On the roll axis of a robot's forearm, a distance ring must press the inner ring of a crossed roller bearing (80 × 120 × 16 mm) against a shoulder on the spindle. The spindle's seat is 80 mm across; from its rear end, the bearing begins at 33 mm and the shoulder stands at 49 mm, while a 94 mm shim disc, backed by a gear, is drawn against that rear end by bolts totalling 160 kN. A fixed clamp ring with a 108 mm bore surrounds the place, the bearing's inner ring reaches out to 100 mm, and the bearing must end up without any looseness; 1,500 sets a year, running in grease.

The ring only carries pressure, so plain C45 tube does, turned and left bare in the grease.

Its bore is 80.1 mm, an easy slide on the spindle. The outside is 94 mm: as wide as the shim that pushes it, still on the bearing's inner ring, and 7 mm clear of the fixed clamp ring. If the bolts' whole 160 kN went through it, its end faces, 1,630 mm² inside the chamfers, would see 98 MPa.

The length decides whether the bearing is tight. Spindle, bearing and ring each have their tolerance, and a ring that is slightly short would leave the bearing loose. So it is made slightly longer than its nominal 33 mm and lapped to length at assembly, until the bolts nip the bearing before the gear seats on the spindle. Small chamfers at all four edges keep burrs off the faces.

The part in OpenSCAD (millimetres):

```openscad
// Distance ring of the roll axis (J4), drawn about z at its nominal length: the rear end of the spindle's 80 mm seat is at z = 137, and the bearing begins at z = 170.

$fn = 96;

J4_BEARING_AT = 170;
SPINDLE_SHOULDER = 137;
BORE = 80.1;
OUTSIDE = 94;
CHAMFER = 0.5;

// The section of the ring, to be revolved about z.
module section() {
    inner = BORE / 2;
    outer = OUTSIDE / 2;
    polygon([
        [inner + CHAMFER, SPINDLE_SHOULDER],
        [outer - CHAMFER, SPINDLE_SHOULDER],
        [outer, SPINDLE_SHOULDER + CHAMFER],
        [outer, J4_BEARING_AT - CHAMFER],
        [outer - CHAMFER, J4_BEARING_AT],
        [inner + CHAMFER, J4_BEARING_AT],
        [inner, J4_BEARING_AT - CHAMFER],
        [inner, SPINDLE_SHOULDER + CHAMFER]
    ]);
}

rotate_extrude($fn = 192) section();
```
